Please design the wing of a 400 mm span beginner's airplane; 100,000 a year. The airplane flies at up to 40 g and must stall below 6 m/s. Keep the wing under 5 g.

Datum: x left from the centre plane, y aft, z up. The chord line starts at y -2, z 29.3 and falls 2 degrees aft. The cabin under it is 39 wide, and its saddle will be cut to your underside. The roof is open from y 13 to 60, x ±13.5; use that to locate the wing. The windscreen's brow fills x ±14.7 back to y 7.

Each side has a strut with two flat pads, 12 x 6 x 1, from x 127.5 to 139.5 at y 8.5 and 42.5, and z 39.4 at x 132. They slope up 5.4 degrees outward and slide 3.3 mm inboard when fitted. A pull-out puts 1.3 N of lift on the wing, taken at x 100. Sales wants visible flaps and ailerons, though neither moves.

The mass limit decides the material. The wing holds about 0.11 litre, so polypropylene bead foam at 35 g/l gives under 4 g. It is one moulding, tip to tip.

A chord of 70 mm, tapering from x 76, gives about 254 cm². At 40 g and a lift coefficient of 0.8 it stalls at 5.6 m/s. The middle is flat over the cabin, and each side then rises 5.4 degrees to meet the pads. The section is about 5 mm thick with an arched underside. The trailing edge stays 3 mm thick for our bead moulding, at some cost in drag.

Two keys, 26.6 x 6 mm, drop into the front and rear of the roof opening with 0.2 mm of clearance. A notch takes the brow. Each pad has a recess that runs 3.5 mm further outboard, so the pad can slide in. Lift then draws it against the inboard wall. Flaps, ailerons and ribs are shallow V-grooves, 0.45 to 0.64 mm deep. At the trailing edge the ribs leave 2.5 mm of foam under them.

The model, in CadQuery:

```python
"""Wing."""

import math
import cadquery as cq


def tan(degrees):
    return math.tan(math.radians(degrees))


DRAFT = 1.0  # foam mouldings
GLUE_GAP = 0.1  # where a piece slides into foam
CABIN_HALF = 19.5
BROW_END = 7
BROW_HALF = 14.7
ROOF_OPENING = (13, 60, 13.5)  # from y, to y, half width; servo arms and plugs are reached by it
SPAN, WING_Z, DIHEDRAL, INCIDENCE = 400, 29.3, 5.4, 2
LEADING, TRAILING, CREST_HIGH = -2, 68, 6.3
WING_STATIONS = [(0, LEADING, TRAILING, CREST_HIGH), (CABIN_HALF, LEADING, TRAILING, CREST_HIGH), (76, LEADING, TRAILING, CREST_HIGH), (120, 0, 65, 5.9), (185, 4.2, 56.6, 4.9)]
TIP_STATIONS = [WING_STATIONS[-1], (190, 5, 55.9, 4.8), (194, 7, 55.2, 4.6), (197, 10.5, 54, 4.2), (199, 16, 52, 3.6), (SPAN / 2, 23, 48.5, 3)]
CREST = 0.27  # share of the chord
TRAILING_THICK = 3
UPPER_NOSE, BACK = [(0, 0), (0, 0.42), (0.1, 1), (CREST, 1)], [(CREST, 1), ((1 + CREST) / 2, 1)]
LOWER_NOSE = [(0.06, -0.15), (0.02, -0.2), (0, -0.13), (0, 0)]
UNDERSIDE, UNDERCAMBER, FLAT_UNDER = (0.55, 0.28), 0.9, 3.6  # the underside arches by this share of the crest's height over FLAT_UNDER
SPAR_LINE, FLAP_LINE, AILERON_LINE = 0.31, 0.755, 0.81  # shares of the chord
LINES_FROM, FLAP_END, LINES_TO = 22, 100, 176
LINE_WIDE, LINE_DEEP = 1.1, 0.45
RIB_PITCH, RIB_WIDE, RIB_DEEP = 4, 2.2, 0.5
KEY_DEEP, KEY_LONG = 2.8, 6  # the wing's two keys in the cabin roof
STRUT_ROOT, STRUT_REACH, STRUT_RISE, STRUT_FORK = (CABIN_HALF, 25.5, -7.5), 112.5, 46.9, (2, 17)
STRUT_TAB = (3, 7, 1.6)  # flat, so that it clocks the strut in the cabin's side
PAD_FROM = -4.5
PAD_TO = 7.5
PAD_WIDE = 6
PAD_THICK = 1


def even(rows, count):
    """Rows at even steps, on curves that pass through the given ones and never overshoot them."""
    steps = [math.hypot(b[0] - a[0], max(abs(v - u) for u, v in zip(a[1:4], b[1:4]))) for a, b in zip(rows, rows[1:])]
    rates = [[(v - u) / h for u, v in zip(a, b)] for a, b, h in zip(rows, rows[1:], steps)]
    slopes = [rates[0], *([2 * p * q / (p + q) if p * q > 0 else 0 for p, q in zip(a, b)] for a, b in zip(rates, rates[1:])), rates[-1]]
    out = []
    for i in range(1, count - 1):
        s, k = i * sum(steps) / (count - 1), 0
        while s > steps[k]:
            s, k = s - steps[k], k + 1
        t, h = s / steps[k], steps[k]
        out.append([(1 + 2 * t) * (1 - t) ** 2 * a + t * (1 - t) ** 2 * h * p + t * t * (3 - 2 * t) * b + t * t * (t - 1) * h * q
                    for a, b, p, q in zip(rows[k], rows[k + 1], slopes[k], slopes[k + 1])])
    return [rows[0], *out, rows[-1]]


def groove(points, wide, deep):
    """A V-groove along points of a surface."""
    up = cq.Vector(0, 0, 1)
    across = (points[-1] - points[0]).cross(up).normalized() * wide
    sections = [cq.Wire.makePolygon([p - up * deep, p + across + up * deep, p - across + up * deep], close=True) for p in points]
    return cq.Solid.makeLoft(sections, True)


def chord_level(x, y):
    return WING_Z + max(abs(x) - CABIN_HALF, 0) * tan(DIHEDRAL) - (y - LEADING) * tan(INCIDENCE)


def airfoil(x, leading, trailing, high):
    def spot(share, rise):
        y = leading + share * (trailing - leading)
        return cq.Vector(x, y, chord_level(x, y) + rise * high)

    upper, lower = ((1, way * TRAILING_THICK / 2 / high) for way in (1, -1))
    arch = [(share, UNDERCAMBER * (1 - FLAT_UNDER / high)) for share in UNDERSIDE]
    curves = [[spot(*p) for p in curve] for curve in (UPPER_NOSE, [*BACK, upper], [upper, lower], [lower, *arch, LOWER_NOSE[0]], LOWER_NOSE)]
    return cq.Wire.assembleEdges([cq.Edge.makeBezier(curve) if len(curve) > 2 else cq.Edge.makeLine(*curve) for curve in curves])


def wing_top(x, share):
    """The point of the upper face at a share of the chord, behind the crest."""
    inner, outer = next((a, b) for a, b in zip(WING_STATIONS, WING_STATIONS[1:]) if abs(x) <= b[0])
    _, leading, trailing, high = (u + (v - u) * (abs(x) - inner[0]) / (outer[0] - inner[0]) for u, v in zip(inner, outer))
    y = leading + share * (trailing - leading)
    return cq.Vector(x, y, chord_level(x, y) + high - (high - TRAILING_THICK / 2) * ((share - CREST) / (1 - CREST)) ** 2)


def wing_grooves(side):
    """Spar, tip, flap and aileron lines, and the ribs of flap and aileron."""
    def spanwise(share, start, end):
        return [wing_top(side * x, share) for x in (start, *(s[0] for s in WING_STATIONS if start < s[0] < end), end)]

    def chordwise(x, start, steps):
        return [wing_top(side * x, start + (1.02 - start) * k / steps) for k in range(steps + 1)]

    lines = [spanwise(SPAR_LINE, LINES_FROM, LINES_TO), spanwise(FLAP_LINE, LINES_FROM, FLAP_END), spanwise(AILERON_LINE, FLAP_END, LINES_TO)]
    ends = [chordwise(LINES_FROM, FLAP_LINE - 0.02, 2), chordwise(FLAP_END, FLAP_LINE - 0.02, 2), chordwise(LINES_TO, SPAR_LINE - 0.02, 5)]
    ribs = [chordwise(x, (FLAP_LINE if x < FLAP_END else AILERON_LINE) + 0.02, 1)
            for x in (LINES_FROM + 3.5 + RIB_PITCH * k for k in range((LINES_TO - LINES_FROM) // RIB_PITCH)) if abs(x - FLAP_END) > 2]
    return [*(groove(p, LINE_WIDE, LINE_DEEP) for p in lines), *(groove(p, LINE_WIDE, LINE_DEEP + 0.1) for p in ends), *(groove(p, RIB_WIDE, RIB_DEEP) for p in ribs)]


def on_pad(along, up):
    """(x, z) in a strut's frame of a point of its pad, which follows the dihedral."""
    return STRUT_REACH + along, STRUT_RISE + along * tan(DIHEDRAL) + up


def pad_seat(way):
    """Recess under the wing. A pad slides in from outboard, and lift draws it against the inboard wall."""
    top, slide = PAD_THICK / 2, STRUT_TAB[0] + 0.5
    end = on_pad(PAD_TO + slide, top - slide * tan(DIHEDRAL))
    floor = [on_pad(PAD_FROM, top), on_pad(PAD_TO, top), end]
    section = [on_pad(PAD_FROM - 0.1, -2.5), *floor, (end[0] + 3, end[1] - 3)]
    half = PAD_WIDE / 2 + GLUE_GAP
    x, y, z = STRUT_ROOT
    return (
        cq.Workplane("XZ", origin=(x, y + way * STRUT_FORK[1] + half, z))
        .polyline(section)
        .close()
        .extrude(2 * half)
    )


def wing_body():
    stations = [*((-x, *rest) for x, *rest in WING_STATIONS[:0:-1]), *WING_STATIONS[1:]]
    start, end, half = ROOF_OPENING
    wing = cq.Workplane(obj=cq.Solid.makeLoft([airfoil(*s) for s in stations], True))
    for side in (1, -1):
        wing = wing.union(cq.Solid.makeLoft([airfoil(side * x, *rest) for x, *rest in even(TIP_STATIONS, 9)]))
    # keys that locate it in the cabin roof
    wide, high = 2 * (half - 0.2), KEY_DEEP + 1.8
    flare = 2 * high * tan(DRAFT)
    for front in (start + 0.2, end - 0.2 - KEY_LONG):
        key = (
            cq.Workplane("XY", origin=(0, front + KEY_LONG / 2, chord_level(0, front) - KEY_DEEP))
            .rect(wide, KEY_LONG)
            .workplane(offset=high)
            .rect(wide + flare, KEY_LONG + flare)
            .loft(ruled=True)
        )
        wing = wing.union(key)
    # notch for the windscreen's brow
    notch = (
        cq.Workplane("XY")
        .box(2 * BROW_HALF, BROW_END - LEADING + 5, 11, centered=(True, False, False))
        .translate((0, LEADING - 5, WING_Z - 3))
    )
    return wing.cut(notch).cut(cq.Workplane("XY").newObject(wing_grooves(1) + wing_grooves(-1)))


wing = wing_body()
for way in (1, -1):
    seat = pad_seat(way)
    wing = wing.cut(seat).cut(seat.mirror("YZ"))

result = wing
```
